This part hangs the steered drive wheel of a tow tractor in its hull. Datum: steering axis, y rearward, underside 276 mm above the floor.
- Slewing ring below: 100 mm pilot, 158 mm seat, six M10 screws on 126 mm.
- Steering gearmotor at (−93.3, −93.3) and angle sensor at (93.3, −93.3), on top: 50 mm spigots, M6 on 62 mm squares. Their gears mesh with the ring at 132 mm.
- Stop pins, 16 mm: (±161, −37). Limit switches, M12 × 1: (±126, −22).
- Gear guards below, M5: (±93, −133), (±133, −93).
- Steel supports: cross wall at y 228; gussets below at y −35 and 70, from the side walls at x ±335 in to ±240.
- Hull narrows ahead of y −82; sensors stand ahead of y −240.
- Loads: 2.1 kN upward; 900 N braking at the floor.
- 40 a year.

The ring needs a flat seat and the gears need a true centre distance, yet the plate must be welded into a hull that warps. So I cut it from 15 mm S235 by laser, weld it in, and only then face a 164 mm seat 1 mm deep and bore the pilot and both 50 mm seats in one set-up.

Between the gussets the plate spans 480 mm. The wheel's load bends it with 2,110 × 0.48 / 4 = 253 N m. Across the pilot hole 273 mm of width and 14 mm of thickness remain, which gives about 28 MPa. Braking adds 900 × 0.276 = 248 N m, which the long welded rear edge helps to take.

The outline is 624 mm wide at the gussets and narrows to 290 mm in front, to follow the nose. Four 6.6 mm holes near the sides hold the plate for milling and later take cable ties.

The model, in FreeCAD:

```python
"""Drive bridge. Its seats are machined after welding."""

import FreeCAD as App
import Part
from FreeCAD import Vector
from math import asin, cos, degrees, radians, sin

CLEAR = {3: 3.4, 4: 4.5, 5: 5.5, 6: 6.6, 8: 9, 10: 11, 12: 13.5}
WELD_PLAY = 0.4
BAY_Y = (594, 923)
BULKHEAD_T = 6
STEER_Y, STEER_STOP = 360, 95  # the controller steers 90 degrees each way
BRIDGE_T = 15
RING_SEAT = (164, 1)
BRIDGE_HALF, BRIDGE_TIES = 312, [(x, y) for x in (-260, 260) for y in (20, 180)]  # holes for cable ties, which also clamp it on the mill
BRIDGE = [(145, 215), (215, 300), (BRIDGE_HALF, 300), (BRIDGE_HALF, BAY_Y[0] - BULKHEAD_T - 20), (BRIDGE_HALF - 20, BAY_Y[0] - BULKHEAD_T)]
MODULE = 2
RING_TEETH = 110
PINION_TEETH = 22
MESH = MODULE * (RING_TEETH + PINION_TEETH) / 2
PINION_ANGLE, SENSOR_ANGLE = 225, 315
RING_PILOT = 100
INNER_PCD = 126
LUG = (30, 180)
STOP_PIN = (16, 60)
STOP_R = 165
LIMIT_R = 128
LIMIT_ANGLE = 100
STOP_ANGLE = STEER_STOP + degrees(asin((LUG[0] + STOP_PIN[0]) / 2 / STOP_R))
SEAT_D = 50
SEAT_SCREWS = (62, 62)
GUARD_EAR_R = 40
SIDES = (1, -1)


def both_sides(points):
    return [*points, *((-x, y) for x, y in reversed(points))]


def polar(radius, angle):
    return radius * cos(radians(angle)), radius * sin(radians(angle))


def bolt_circle(d, count, start=0):
    return [polar(d / 2, start + 360 * k / count) for k in range(count)]


def corners(size, at=(0, 0)):
    return [(at[0] + i * size[0] / 2, at[1] + j * size[1] / 2) for i in SIDES for j in SIDES]


def rod(d, z0, z1, points=((0, 0),)):
    return [Part.makeCylinder(d / 2, abs(z1 - z0), Vector(x, y, min(z0, z1))) for x, y in points]


def circles(points, d):
    return rod(d, 0, BRIDGE_T, points)


PINION_AT, SENSOR_AT = polar(MESH, PINION_ANGLE), polar(MESH, SENSOR_ANGLE)
STOP_POINTS = [polar(STOP_R, 90 + side * STOP_ANGLE) for side in SIDES]
LIMIT_POINTS = [polar(LIMIT_R, 90 + side * LIMIT_ANGLE) for side in SIDES]
GUARD_EARS = [polar(GUARD_EAR_R, side * 45) for side in SIDES]
GUARDS = [App.Placement(Vector(*polar(MESH, angle), 0), App.Rotation(Vector(0, 0, 1), angle)) for angle in (PINION_ANGLE, SENSOR_ANGLE)]
GUARD_POINTS = [tuple(guard.multVec(Vector(x, y, 0)))[:2] for guard in GUARDS for x, y in GUARD_EARS]
seat = True

outline = [Vector(x, y - STEER_Y, 0) for x, y in both_sides(BRIDGE)]
bridge = Part.Face(Part.makePolygon(outline + outline[:1])).extrude(Vector(0, 0, BRIDGE_T))
bridge = bridge.cut([
    *circles([(0, 0)], RING_PILOT),
    *circles(bolt_circle(INNER_PCD, 6), CLEAR[10]),
    *circles([PINION_AT, SENSOR_AT], SEAT_D),
    *circles(corners(SEAT_SCREWS, PINION_AT) + corners(SEAT_SCREWS, SENSOR_AT), 6),
    *circles(STOP_POINTS, STOP_PIN[0] + WELD_PLAY),
    *circles(GUARD_POINTS, 5),
    *circles(LIMIT_POINTS, 12),
    *circles(BRIDGE_TIES, CLEAR[6]),
])
if seat:
    bridge = bridge.cut(rod(RING_SEAT[0], 0, RING_SEAT[1]))

result = bridge
Part.show(result)
```
